- Stops dust from passing round the removable filter in a robot vacuum's bin lid, and keeps the filter from dropping out when the lid is open.
- Filter frame: 45.5 x 128.8 mm, corners of 1 mm radius, 12 mm high.
- Well in the lid: leaves 2.2 mm all round the frame at its mouth and about 2.1 mm deeper in.
- Measured down from the frame's upper edge: fixed stops touch that edge at 0, and the well's mouth is at 12.5 mm.
- Air flows upward through the filter, with up to 2.3 kPa across it.
- Owners pull the filter out by hand to wash it, many times over its life.
- 60,000 a year.

Suction pushes the frame up against its stops with 0.0023 x 45.5 x 128.8 = 13.5 N. The seal therefore carries only the filter's own weight and can be soft.

A foam ring 3 mm wide sits near the frame's upper edge, where the gap is 2.1 mm, and is squeezed by 30%. That follows moulding tolerances and grips the filter, yet a finger pull frees it. A rubber lip would need a mould and a groove for the same task.

The ring is 4 mm high, a third of the frame, so it does not roll over as the filter goes in. Its inside matches the frame, where it is glued, and the outer corners have a radius of 4 mm to keep the width constant. It is die cut from 4 mm sheet.

CAD program (CadQuery, mm):

```python
"""Filter seal. Z points up from the ring's lower face, which lies 4.5 mm below the frame's upper edge."""

import cadquery as cq

FILTER_X = (-128.1, -82.6)
FILTER_Y = 64.4
FILTER_SEAL = (3, 4)

thickness = FILTER_SEAL[1]


def filter_block(gap=0):
    return (
        cq.Workplane("XY", origin=((FILTER_X[0] + FILTER_X[1]) / 2, 0, 0))
        .rect(FILTER_X[1] - FILTER_X[0] + 2 * gap, 2 * (FILTER_Y + gap))
        .extrude(thickness)
        .edges("|Z")
        .fillet(1 + gap)
    )


outer = filter_block(FILTER_SEAL[0])
inner = filter_block()

result = outer.cut(inner)
```
